A coil spring centres a valve spool by spreading two seats on the spool's 9 mm neck. This part is the seat; both ends use it, 20,000 a year. At rest the seats measure 26 mm over their outer faces and the spring takes 22 mm of that. It is 20 mm outside, of 1.8 mm wire, and solid at about 12.6 mm.

Each seat bears on a fixed face and on the spool together. On one side these are a face with a 15.6 mm hole and a 12.5 mm shoulder; on the other, a ledge with a 17 mm hole and a 14 mm clip. The surrounding recess is 23.5 mm. In service one seat moves 5 mm toward the other against 64 N, up to twice a second and without oil. An overshoot must be caught before the spring is solid.

Acetal slides on the neck without oil and softens a knock, and moulding gives flange and sleeve in one shot.

The flange is (26 - 22) / 2 = 2 mm thick. At 21.5 mm it covers the 17 mm hole and the whole spring end, and clears the recess by 1 mm all round. The spring acts at 18.2 mm and the sleeve stiffens the flange up to 15.4 mm, so the bending stress there is about 3 MPa.

The sleeve also keeps the spring central, inside its 16.4 mm bore. It makes the whole seat 10.3 mm long, so two seats stand 5.4 mm apart at rest. They pass the 5 mm stroke and meet after 0.4 mm more, with the spring still 16.6 mm long. The sleeve tapers by 1° and the bore opens by 0.8° from 9.3 mm, to leave the mould. A 0.6 mm radius eases the corner at the flange.

CAD program (build123d, mm):

```python
"""Spring seat. The flange's outer face is z = 0."""

from math import radians, tan
from build123d import *

STROKE = 5
BREAK = 0.3
RECESS_L = 26
OVERSHOOT = 0.4
SEAT_D, SEAT_T, SLEEVE_D, SEAT_BORE = 21.5, 2, 15.4, 9.3
TRAVEL = STROKE + OVERSHOOT
SEAT_L = (RECESS_L - TRAVEL) / 2
ROOT_R = 0.6
DRAFT, PIN_DRAFT, CORE_DRAFT = 0.8, 1, 1.5
UP = (Align.CENTER, Align.CENTER, Align.MIN)


def taper(length, angle=CORE_DRAFT):
    return length * tan(radians(angle))


with BuildPart() as seat:
    Cylinder(SEAT_D / 2, SEAT_T, align=UP)
    Cone(SLEEVE_D / 2, SLEEVE_D / 2 - taper(SEAT_L, PIN_DRAFT), SEAT_L, align=UP)
    fillet(seat.edges().filter_by(GeomType.CIRCLE).group_by(Axis.Z)[1].sort_by(SortBy.RADIUS)[0], ROOT_R)
    Cone(SEAT_BORE / 2, SEAT_BORE / 2 + taper(SEAT_L, DRAFT), SEAT_L, align=UP, mode=Mode.SUBTRACT)
    chamfer(seat.faces().sort_by(Axis.Z)[-1].edges(), BREAK)

result = seat.part
```
